- Job: spreads the load of one foot of a robot's stand on a concrete floor, and holds that foot down.
- Datum: the axis of the foot, a steel tube 100 mm square with 8 mm wall and 12 mm outer corner radii. It stands on the pad and is closed at its top by the floor plate.
- One corner of the tube points outward from the middle of the stand. The floor plate overhead ends 71 mm out in that direction.
- One M16 floor anchor per foot, drilled and tightened from straight above.
- The stand must stay inside 1.3 m square: at most 215 mm outward from the tube's axis, measured along either side of the tube.
- Load: a share of 384 kg, and a pull of 3 kN on the anchor when the arm hits a stop.
- Welding hall, dry. 1,200 a year.

The anchor has to clear the floor plate, so the pad reaches outward past the plate's corner. I put the 18 mm hole 135 mm from the tube's axis, 64 mm outside the plate's edge, where a drill and a socket have room.

S235 plate welds well to the tube, and a laser cuts the outline and both holes in one go. At 10 mm thick, 3 kN on a 69 mm lever from the tube's corner gives about 90 MPa, even if only a strip 140 mm wide carries it.

The pad is 220 mm wide and 270 mm long. Its two outer corners are cut off by 60 mm, which leaves edges parallel to the stand's sides. They end 156 mm out; full corners would reach 198 mm. A 12 mm hole under the tube vents it, since the welds close it at both ends. Tumbling takes off the burr before welding and painting.

The model, in build123d:

```python
"""Foot pad."""

import math
from build123d import *

PAD_T, PAD_W, PAD_FROM, PAD_TO, PAD_CORNER = 10, 220, -100, 170, 60
CLEAR = {3: 3.4, 4: 4.5, 5: 5.5, 6: 6.6, 8: 9, 10: 11, 12: 13.5, 16: 18}


def corners(*points):
    """The corner circles (x, y, r) of a polygon (x, y, radius) that runs anticlockwise; r is negative at an inside corner."""
    circles = []
    for a, b, c in zip(points[-1:] + points, points, points[1:] + points[:1]):
        back, on = (Vector(*a[:2]) - Vector(*b[:2])).normalized(), (Vector(*c[:2]) - Vector(*b[:2])).normalized()
        centre = Vector(*b[:2]) + (back + on).normalized() * (b[2] / math.sin(math.radians(back.get_angle(on)) / 2))
        circles.append((centre.X, centre.Y, math.copysign(b[2], on.cross(back).Z)))
    return circles


def tangents(circles, inset=0):
    """The straight runs (start, end) of a band laid round the circles."""
    runs = []
    for (x0, y0, r0), (x1, y1, r1) in zip(circles, circles[1:] + circles[:1]):
        a = math.atan2(y1 - y0, x1 - x0) - math.acos((r0 - r1) / math.hypot(x1 - x0, y1 - y0))
        runs.append([(x + (r - inset) * math.cos(a), y + (r - inset) * math.sin(a)) for x, y, r in ((x0, y0, r0), (x1, y1, r1))])
    return runs


def outline(circles, inset=0):
    """A closed wire of lines and arcs round the circles."""
    if len(circles) == 1:
        return Wire.make_circle(circles[0][2] - inset, Plane((*circles[0][:2], 0)))
    runs, edges = tangents(circles, inset), []
    for (start, end), (following, _) in zip(runs, runs[1:] + runs[:1]):
        edges.append(Edge.make_line(start, end))
        if math.dist(end, following) > 1e-6:
            edges.append(Edge.make_tangent_arc(end, Vector(end) - Vector(start), following))
    return Wire(edges)


def pierced(circles, *holes):
    """A flat outline less holes (x, y, diameter) and windows."""
    return Face(outline(circles), [outline(h if isinstance(h, list) else [(h[0], h[1], h[2] / 2)]) for h in holes])


def pad_blank():
    half = PAD_W / 2
    edge = corners((PAD_FROM, -half, 8), (PAD_TO - PAD_CORNER, -half, 8), (PAD_TO, PAD_CORNER - half, 8), (PAD_TO, half - PAD_CORNER, 8), (PAD_TO - PAD_CORNER, half, 8), (PAD_FROM, half, 8))
    return pierced(edge, (PAD_TO - 35, 0, CLEAR[16]), (0, 0, 12))  # anchor hole, and a vent under the foot


with BuildPart() as pad:
    extrude(pad_blank(), PAD_T)

result = pad.part
```
